This piece joins the end of a diagonal runway strut to a gusset on a column, and passes on 50 kN of tension or compression. Along the strut from the column's axis, the 12 mm gusset has two holes for M20 bolts at 350 and 430 mm and ends at 480 mm, while the strut's closing plate, 120 mm square, shows its face at 538 mm; the gusset lies flat against one side of the piece, whose mid-plane holds the strut's axis. Eight are needed a year, for indoor use.

A flat plate does the job: welded on edge to the strut's closing plate, bolted to the gusset at the other end. It is laser-cut from 12 mm S355 with its two 22 mm holes, so nothing is left to drill.

It runs from 300 to 538 mm, which puts 50 mm of steel beyond the first hole's middle. Its width of 100 mm leaves 10 mm at each edge of the closing plate for the weld.

Through a hole the section is (100 − 22) × 12 = 936 mm², so 50 kN gives 53 MPa. The gusset lies 12 mm off the tongue's mid-plane. If each plate takes half of that moment, bending adds 50,000 × 6 / 1,872 = 160 MPa. The sum, 213 MPa, stays below the 355 MPa yield and explains why the plate isn't thinner.

CAD program (CadQuery, mm):

```python
"""Brace tongue. x along the brace from a column's axis."""

import math
import cadquery as cq

BAY = 6000
BRACE_L = 7600
BRACE_RISE = 6300
BRACE_T = 12
BRACE_FROM = (math.hypot(BRACE_RISE, BAY) - BRACE_L) / 2
BRACE_BOLTS = (350, 430)  # along the brace from a column's axis

x0, x1 = BRACE_BOLTS[0] - 50, BRACE_FROM - BRACE_T

result = (
    cq.Workplane("XY")
    .moveTo((x0 + x1) / 2, 0)
    .rect(x1 - x0, 100)
    .pushPoints([(x, 0) for x in BRACE_BOLTS])
    .circle(22 / 2)
    .extrude(BRACE_T)
)
```
